To join two keyed shafts end to end in the auger drive of an underwater dredger, 120 couplings are needed a year. The shafts are 25 and 24.98 mm across with 1 mm between their ends, and both carry 8 x 7 mm keys that stand 3 mm proud and bear on at least 20 mm of straight length. Each has 77 mm of axial room between two shoulders and turns in a greased tube of 48 mm bore; a jam loads it with 160 N m, and water may get in.

Both shafts have practically the same diameter and key, so a plain sleeve with one bore and one keyway right through does the job, and it can go on either way round. It is bored from bar and broached in a single pass.

At 76 mm it fills the axial room but for 1 mm, so the shoulders keep it in place without a set screw. The bore is 25.04 mm: it slides on by hand and forgives a little offset.

The outside is 40 mm, 4 mm clear of the tube all round. Over the keyway, 3.3 mm deep, 4.2 mm of wall remain. The keys press hardest: 160 N m at 12.5 mm is 12.8 kN, on 3 x 20 mm 213 MPa. Hence stainless 420 bar, quenched and tempered to 800 MPa, which also stands water in the grease. The 2.5 mm outer chamfers help it down the tube.

The part in FreeCAD (millimetres):

```python
"""Auger coupling."""

import FreeCAD as App
import Part
from FreeCAD import Vector

MOTOR_SHAFT = 25
KEYS = {20: (6, 6, 3.5, 2.8), 25: (8, 7, 4, 3.3), 30: (8, 7, 4, 3.3)}  # DIN 6885 by shaft: width, height, depth in shaft and in hub
COUPLING_D = 40
COUPLING_PLAY = 0.04
LONG_COUPLING = 76


def section(points):
    """Half section (r, z) of a turned piece; a third number is that corner's chamfer."""
    corners, spots = [], [Vector(p[0], 0, p[1]) for p in points]
    for point, before, here, after in zip(points, spots[-1:] + spots, spots, spots[1:] + spots[:1]):
        if len(point) > 2:
            corners += [here + (other - here).normalize() * point[2] for other in (before, after)]
        else:
            corners.append(here)
    return Part.Face(Part.makePolygon(corners + corners[:1]))


def both_ends(half):
    """A half section that is the same on both sides of z = 0."""
    return section(half + [(p[0], -p[1], *p[2:]) for p in reversed(half)])


def hub_keyway(shaft, z0, z1):
    width, _, _, depth = KEYS[shaft]
    return Part.makeBox(shaft / 2 + depth, width, z1 - z0, Vector(0, -width / 2, z0))


end = LONG_COUPLING / 2
profile = both_ends([(COUPLING_D / 2, end, 2.5), ((MOTOR_SHAFT + COUPLING_PLAY) / 2, end, 0.6)])
sleeve = profile.revolve(Vector(0, 0, 0), Vector(0, 0, 1), 360)
sleeve = sleeve.cut(hub_keyway(MOTOR_SHAFT, -end, end)).removeSplitter()

result = sleeve
Part.show(result)
```
